On top of a robot's column, a rope wheel 110 mm across turns between two bearing cheeks, and each cheek needs a support that raises it off the column's steel cap. The cheek's foot is 110 mm long and 12 mm thick, with two M6 screws 44 mm either side of its middle, and it holds the wheel's axis 40 mm above its underside. One 17 mm axle passes through both cheeks with 0.02 mm of play. The rope presses each support down with 1.7 kN. The motor beside it is 190 mm high, and nothing here may stand above that. Its flange lies on the cap too, 3.75 mm from the nearer support. Make 120 a year, for a dusty hall.

With the cheek straight on the cap, the wheel's 55 mm radius would cut 15 mm into the plate, so the cheek must rise by more than that. I choose 49 mm, which is a 50 mm bar with 1 mm milled off. The wheel then clears the cap by 34 mm, and its top, at 144 mm, stays below the motor.

The support is a block of S235 flat bar, 12 x 50 mm, sawn 110 mm long and welded to the cap. Its top matches the cheek's foot, so the load runs straight down: even on the 7 mm of width that the weld's bevel leaves of its underside, 1,700 N on 770 mm2 is 2.2 MPa. The two M6 threads in its top edge are 15 mm deep, with 3 mm more for the tap, and leave 3 mm of steel on each side. Screws rather than welds hold the cheek, so the wheel and its bearings can come off.

A fillet weld of 3 mm throat has legs of 4.2 mm, and would hit the motor's flange, 3.75 mm away. So each block's lower outer edge has a bevel of 5 mm, which the weld fills flush, with a throat of 5 mm, or about 3 mm if it misses the bottom of the narrow groove; only the two ends take fillets. Both blocks are alike, and one is turned round, so that each bevel faces away from the wheel.

A sawn or rolled edge is true to some tenths of a millimetre, too rough for one axle through both cheeks. So both supports' top edges are milled level in one pass after welding, which takes off 1 mm. They are tapped in the same clamping, so the threads keep their full depth. The cheeks' bores must stand equally high too, so I ask their designer to have each pair bored together.

The model, in CadQuery:

```python
"""Sheave stand."""

import math
import cadquery as cq

G18, G14, PG11, SENSOR_D = 9.73, 13.16, 18.6, 18
PITCH = {4: 0.7, 5: 0.8, 6: 1, 8: 1.25, 10: 1.5, 12: 1.75, 16: 2, 20: 2.5, G18: 0.907, G14: 1.337, PG11: 1.411, SENSOR_D: 1}
TAP_DRILL = {4: 3.3, 5: 4.2, 6: 5, 8: 6.8, 10: 8.5, 12: 10.2, 16: 14, 20: 17.5, G18: 8.8, G14: 11.8, PG11: 17.5, SENSOR_D: 17}
STAND_H = 50 - 1  # both tops are milled level after welding, then tapped
STAND_BEVEL = 5
CHEEK_T = 12
CHEEK_L = 110
CHEEK_SCREWS = (-44, 44)


def tap(places, d, depth):
    """A blind thread, with its tap hole three pitches deeper."""
    return places.cboreHole(TAP_DRILL[d], d, depth, depth + math.ceil(3 * PITCH[d]))


def make_sheave_stand():
    """Its bevel faces away from the wheel, and the weld fills it flush."""
    stand = (
        cq.Workplane("XY")
        .box(CHEEK_T, CHEEK_L, STAND_H, centered=(True, True, False))
        .faces("<Z")
        .edges(">X")
        .chamfer(STAND_BEVEL)
    )
    screws = stand.faces(">Z").workplane(origin=(0, 0, STAND_H)).pushPoints([(0, y) for y in CHEEK_SCREWS])
    return tap(screws, 6, 15)


result = make_sheave_stand()
```
